- Holds 20 L of pesticide mix in a spraying drone, and must drain completely.
- Datum: outlet centre on the tank's underside; x right, y forward, z up.
- Outlet: M32 connector, clamped through the floor.
- Supports: two seats under the tank near (±132, 6, 215), rising forward at 15°; welded-on bosses at (±167, 0, 236), facing outward and 30° down, and at (0, -207, 192), facing back.
- Filler: vertical, centred at (0, -75), rim at z 406. A 119.8 mm strainer enters it; a bayonet cap grips 13 mm below the rim.
- A 16 mm blanking plug in the upper rear wall.
- Room: y -220 to 88; 370 wide above the frame, beside the fins of a folded arm; between the frame's beams, bolt ends at x ±107. Blade tips sweep through the rear corners of this room at about z 233, on circles of 630 mm radius round (±690, -565).
- Load: 20 kg, doubled in manoeuvres; 0.05 bar.
- A sensor outside must detect liquid through the wall.
- 20,000 a year.

A closed vessel with a low sump, at 20,000 a year, points to blow moulding; rotational moulding would be slow. HDPE resists the pesticides, welds to bosses and lets a capacitive sensor read through it.

The wall is 2.5 mm. The mould parts on the middle plane, with 1.5° of draft (1° on the sump's floor, none on the outlet's small flat seat, which shrinks clear of the mould), and 18 mm rounds keep the blown wall from thinning at the edges.

Above the beams the body is 368 mm wide, which gives the volume, and its shoulders lie on the sloping seats. Between the beams the sump is only 202 mm wide and clears the bolt ends by 6 mm a side. A full tank bulges, so I don't use that gap. The sump's floor rises 30° to the rear and 38° to the sides, and its rear wall leans back to the lowest line of the shoulders, so the liquid runs to the outlet. There the connector's flange stands 4.9 mm above its seat, and if the whole floor lay level with that seat, a puddle of some 35 mL would stay round the flange. So the seat is sunk 5 mm into the floor. It is flat and 46 mm wide inside, for a flange of 44 mm, and its side flares by 30° so that the blown wall reaches the bottom without thinning much. Only about 2 mL stay, in the gap round the flange, and must be rinsed out.

The neck is 125 mm outside and is bored to 120.4 mm after blowing, because a blown bore is too rough for the strainer. Two ramped lugs draw the cap down.

The model, in build123d:

```python
"""Tank."""

import math
from collections import namedtuple
from functools import cache
from build123d import *

ADD, CUT, PRIVATE = Mode.ADD, Mode.SUBTRACT, Mode.PRIVATE
HERE, OVER = Location(), Rot(180, 0, 0)
REAR = -1
BOTH = (1, -1)


def sin(angle):
    return math.sin(math.radians(angle))


def cos(angle):
    return math.cos(math.radians(angle))


def tan(angle):
    return math.tan(math.radians(angle))


def facing(origin, z, x=None):
    return Plane(origin, x_dir=x, z_dir=z).location


def point(place, x=0, y=0, z=0):
    return (place * Pos(x, y, z)).position


def way(place, x=0, y=0, z=1):
    return (point(place, x, y, z) - place.position).normalized()


FRAME_Z, FRAME_SLOPE = 413, 15
FRAME = Pos(0, 0, FRAME_Z) * Rot(FRAME_SLOPE, 0, 0)
BEAM_H = 50
SIDE_X = 132
CROSS_Y = 320
CROSS_RISE = 76
TANK_WALL, TANK_ROUND, TANK_DRAFT, TANK_SHOULDER = 2.5, 18, 1.5, 45
TANK_HALF, TANK_REAR, TANK_FRONT, TANK_TOP = 184, -292, -5, 604
SUMP_HALF = 101  # the sump bulges when full, and must hang clear of the rear legs' bolts
SUMP_KNEE, SUMP_FLARE = (0, -220, 280), 30  # the sump's rear wall leans back to the lowest line of the tank's floor, which drains into it
FILLER_D, FILLER_Y, FILLER_TOP, FILLER_LUG = 125, -160, 630, (617, 619.8)
FILLER_BORE, FILLER_BORE_DEEP = 120.4, 24  # cut to size after blowing
OUTLET_Y = -85
OUTLET_SEAT, OUTLET_SEAT_DEEP = 46, 5  # width inside; sunk so that the connector's flange holds back no puddle
PUMP_Z = 178
PORT_D = 32
PORT_PITCH = 1.5
PORT_FACE = 32
PORT_SEAL_GAP = 1.7
PORT_NUT_T = 12
TANK_FLOOR = PUMP_Z + PORT_FACE + PORT_SEAL_GAP + PORT_NUT_T
CELL_HIGH = 14
CELL_Y = -70
SEAT_T = 6
SEAT_SCREW_Z = 40


def cross_place(end):
    return Pos(0, end * CROSS_Y, FRAME_Z + end * CROSS_RISE)


SIDE_CELLS = {side: FRAME * Pos(side * SIDE_X, CELL_Y, BEAM_H / 2) * Rot(0, 0, 90) for side in BOTH}
REAR_CELL = cross_place(REAR) * Pos(0, 0, BEAM_H / 2)
SIDE_SEATS = {side: SIDE_CELLS[side] * Pos(0, 0, CELL_HIGH) * Rot(0, 0, -90 * side) for side in BOTH}
REAR_SEAT = REAR_CELL * Pos(0, 0, CELL_HIGH)
SEAT_FLANK = facing((22 + 26 * sin(30), 0, SEAT_T + 26 * cos(30)), (cos(30), 0, -sin(30)), (0, 1, 0))  # in a side seat: where the tank's flank lies
SEAT_BACK = facing((0, TANK_REAR + CROSS_Y, SEAT_SCREW_Z), (0, -1, 0), (1, 0, 0))
TANK_NUTS = [*(SIDE_SEATS[side] * SEAT_FLANK for side in BOTH), REAR_SEAT * SEAT_BACK]
TANK_PLUG = facing((56, TANK_REAR + 56 * tan(TANK_DRAFT), 493), (tan(TANK_DRAFT), -1, 0))
SUMP_SLOPE = facing((0, OUTLET_Y - 42, TANK_FLOOR), (tan(TANK_DRAFT), -sin(30), -cos(30)), (0, -cos(30), sin(30)))
TANK = Pos(0, OUTLET_Y, TANK_FLOOR)
FILLER = Pos(0, FILLER_Y, FILLER_TOP)


def outline(*corners):
    """A sketch through corners (x, y) or (x, y, radius)."""
    area = sum(a[0] * b[1] - a[1] * b[0] for a, b in zip(corners, corners[1:] + corners[:1]))
    with BuildSketch() as sketch:
        Polygon(*[c[:2] for c in corners[::1 if area > 0 else -1]], align=None)
        for x, y, radius in (c for c in corners if len(c) == 3):
            fillet(sketch.vertices().sort_by_distance((x, y, 0))[0], radius)
    return sketch.sketch


def pad(sketch, start, end, draft=0, on=HERE, mode=ADD):
    """Extrudes a sketch from one height to another; draft narrows it on the way."""
    solids = [extrude(face, abs(end - start), dir=(0, 0, 1), mode=PRIVATE).solid() for face in sketch.faces()]
    if draft:
        solids = [solid.draft(solid.faces().sort_by(Axis.Z)[1:-1], Plane.XY, draft) for solid in solids]
    add([on * Pos(0, 0, start) * (solid if end > start else solid.mirror(Plane.XY)) for solid in solids], mode=mode)


def rod(d, start, end, at=((0, 0),), draft=0, on=HERE, mode=ADD):
    """Round bosses or holes, d across at the start."""
    section = outline((0, start), (d / 2, start), (d / 2 - abs(end - start) * tan(draft), end), (0, end))
    solid = revolve(Plane.XZ * section, Axis.Z, mode=PRIVATE)
    add([on * Pos(x, y) * solid for x, y in at], mode=mode)


def turned(*profile, on=HERE, mode=ADD):
    """Revolves corners (radius, z) or (radius, z, fillet) about z."""
    add(on * revolve(Plane.XZ * outline(*profile), Axis.Z, mode=PRIVATE), mode=mode)


ALONG_X = Plane.YZ.location
PITCH = {3: 0.5, 4: 0.7, 5: 0.8, 6: 1, 8: 1.25, 10: 1.5, 12: 1.75, PORT_D: PORT_PITCH}
Bore = namedtuple("Bore", "place d deep kind thread", defaults=("drill", 0))


def drilled(bores):
    for place, d, deep, kind, thread in bores:
        if thread:
            core = (d - PITCH[d]) / 2
            turned((0, 0), (d / 2, 0), (d / 2, -thread), (core, -thread), (core, 0.6 * core - deep), (0, -deep), on=place, mode=CUT)
        else:
            rod(d, 0, -deep, on=place, mode=CUT)


def faceted(facets, inset):
    """A body bounded by planes (point, outward normal) and their mirror images, with all edges rounded."""
    with BuildPart() as part:
        Box(2000, 2000, 2000)
        for (x, y, z), (u, v, w) in facets:
            for side in BOTH if u else (1,):
                split(bisect_by=Plane((side * x, y, z), z_dir=(side * u, v, w)).offset(-TANK_ROUND), keep=Keep.BOTTOM)
        offset(amount=TANK_ROUND - inset)
    return part.part


@cache
def tank_body(inset=0, top=FILLER_TOP):
    lean = tan(TANK_DRAFT)
    upper = [((TANK_HALF, 0, 0), (1, 0, 0)), ((0, 0, TANK_TOP), (lean, 0, 1)), ((0, TANK_REAR, 0), (lean, -1, 0)), ((0, TANK_FRONT, 0), (lean, 1, 0)),
             ((TANK_HALF, 0, 535), (cos(28), 0, sin(28))), ((0, TANK_REAR, 541), (lean, -sin(20), cos(20))),
             ((TANK_HALF, -248, 0), (sin(28), -cos(28), 0)), ((TANK_HALF, -40, 0), (1, 1, 0)),
             (point(FRAME, SIDE_X - 14, 0, TANK_SHOULDER), way(FRAME, lean, 0, -1)), (TANK_NUTS[0].position, way(TANK_NUTS[0]))]
    sump = [((SUMP_HALF, 0, 0), (1, 0, 0)), ((0, 0, 500), (0, 0, 1)), ((0, TANK_REAR + TANK_ROUND, 0), (lean, -1, 0)), ((0, -34, 0), (lean, 1, 0)), ((0, 0, TANK_FLOOR + OUTLET_SEAT_DEEP), (tan(1), 0, -1)),
            ((52, 0, TANK_FLOOR), (sin(38), 0, -cos(38))), (SUMP_SLOPE.position, way(SUMP_SLOPE)), (SUMP_KNEE, (lean, -cos(SUMP_FLARE), -sin(SUMP_FLARE)))]
    low, high = FILLER_LUG
    with BuildPart() as part:
        body, well = (TANK.inverse() * faceted(facets, inset) for facets in (upper, sump))
        add([body, well])
        fillet(new_edges(body, well, combined=part.part), 5 + inset)
        seat = OUTLET_SEAT / 2 + (TANK_WALL - inset) * tan(30)  # flares by 30 degrees, with an even wall
        turned((0, inset), (seat, inset, 3 - inset), (seat + 10 * tan(30), inset + 10), (0, inset + 10))
        neck = TANK.inverse() * Pos(0, FILLER_Y, 0)
        rod(FILLER_D - 2 * inset, 520, top, on=neck * Rot(0, 0, 45))
        fillet(part.edges(Select.NEW), 2 + inset)
        if not inset:  # bayonet lugs
            for turn in (0, 180):  # each with a ramp that draws the cap down
                pad(outline((-15, low, 1), (4, low, 8), (15, low + 2.5, 1), (15, high + 2.5, 1), (4, high, 8), (-15, high, 1)), 66.5, 59, -0.6, neck * Rot(0, 0, turn) * ALONG_X)
    return part.part


TANK_BORES = [Bore(OVER, PORT_D + 0.5, 5), Bore(TANK.inverse() * TANK_PLUG, 16, 9)]

with BuildPart() as part:
    add(tank_body())
    add(tank_body(TANK_WALL, FILLER_TOP + 1), mode=CUT)
    rod(FILLER_BORE, -FILLER_BORE_DEEP, 0, on=TANK.inverse() * FILLER * Rot(0, 0, 45), mode=CUT)
    drilled(TANK_BORES)

result = part.part
```
